- This ring clamps the uppermost stator of a turbomolecular pump and passes the housing's clamping force into the stack below.
- Datum: underside of the stator's rim, z = 0, on the pump axis.
- Stator: two half rings, 257.6 mm outside, rim 12 mm thick.
- Ring below: land of 257.9 mm across with its top at z = 0, and a wider step at z = −2. This part must centre on that land.
- Housing: 268 mm bore, ending in a flat shoulder at z = 22 that reaches in to 246 mm.
- Rotor blades, 244 mm across, spin inside from z = 13 upward at 30,000 rpm.
- Force: eight M8 screws, spread round the ring. In a burst the ring also helps to stop fragments.
- Vacuum and process gas; 400 a year.

The ring has to press evenly on the stator's rim, so its faces must be parallel. Turning from 6061-T6 tube gives that, and the alloy grows with the aluminium housing.

- Outside 267.8 mm: it slides freely into the 268 mm bore.
- Inside, a 258 mm skirt surrounds the stator halves and keeps them together. Its inner face at z = 12 bears on their rim.
- The skirt runs on to z = −1.5, over the land of the ring below, which centres it. It stops 0.5 mm above that ring's step, so all the force goes through the stator's rim.
- Above the rim the bore closes to 246 mm, 1 mm from the blade tips. Below the top land this leaves almost 11 mm of metal against fragments.
- The top land is 257.9 mm across and 2 mm high, so it bears on the shoulder well clear of the housing's inner corner.

CAD program (build123d, mm):

```python
"""Top spacer."""

from collections import namedtuple
from build123d import *

DOWN = (Align.CENTER, Align.CENTER, Align.MAX)
BODY_R = 154
PLAY = 0.04  # on the radius of a spigot
TIP_R = 122
WAIST_R = 64
BLADE_T = 2.6
BLADE_LAND = 0.5  # a flat-lying blade ends in an upright land at both edges
Row = namedtuple("Row", "high blades root_r slot thick waist land", defaults=(2, (BLADE_T, BLADE_T), WAIST_R, BLADE_LAND))
UPPER_STATOR = Row(12, 26, 68, 3.2)
BORE_R, LAND_R, STACK_R, LAND_H, SKIRT_LAP = TIP_R + 1, 129, 134, 2, 1.5
Spacer = namedtuple("Spacer", "rim high")  # from the underside of the rim that it clamps to its own land
TOP_SPACER = Spacer(UPPER_STATOR.high, 22)


def turn(outside, inside=None, grooves=(), inner_grooves=()):
    """Revolves the section between two rising profiles of (r, z), less its grooves."""
    with BuildSketch(Plane.XZ, mode=Mode.PRIVATE) as section:
        Polygon(*outside, *(inside or [(0, outside[0][1]), (0, outside[-1][1])])[::-1], align=None)
        for cuts, way in ((grooves, Align.MIN), (inner_grooves, Align.MAX)):
            for r, z0, z1 in cuts:
                with Locations((r, z0)):
                    Rectangle(BODY_R, z1 - z0, align=(way, Align.MIN), mode=Mode.SUBTRACT)
    revolve(section.sketch, Axis.Z)


def places(holes, lift=0):
    """Where the head of a screw sits at each hole."""
    return [holes.face.location * Pos(x, y, lift - (holes.head[1] if holes.head else 0)) for x, y in holes.spots]


def drill(*sets):
    for holes in sets:
        with Locations(*places(holes._replace(head=None))):
            Cylinder(holes.d / 2, holes.depth, align=DOWN, mode=Mode.SUBTRACT)
            if holes.pitch:
                Cylinder(core(holes) / 2, holes.depth + 3 * holes.pitch, align=DOWN, mode=Mode.SUBTRACT)
            if holes.head:
                Cylinder(holes.head[0] / 2, holes.head[1], align=DOWN, mode=Mode.SUBTRACT)
            if holes.edge:
                Cone(mouth(holes) / 2, mouth(holes) / 2 + holes.edge, holes.edge, align=DOWN, mode=Mode.SUBTRACT)


def mouth(holes):
    return holes.head[0] if holes.head else holes.d


def core(holes):
    """The stock drill for a tap."""
    step = 0.05 if holes.d - holes.pitch < 13 else 0.25
    return round((holes.d - holes.pitch) / step) * step


def make_turned(*section, holes=()):
    with BuildPart() as piece:
        turn(*section)
        drill(*holes)
    return piece.part


def spacer_section(size):
    outside = [(STACK_R - 0.1, -SKIRT_LAP), (STACK_R - 0.1, size.high - LAND_H), (LAND_R - PLAY, size.high - LAND_H), (LAND_R - PLAY, size.high)]
    return outside, [(LAND_R, -SKIRT_LAP), (LAND_R, size.rim), (BORE_R, size.rim), (BORE_R, size.high)]


result = make_turned(*spacer_section(TOP_SPACER))
```
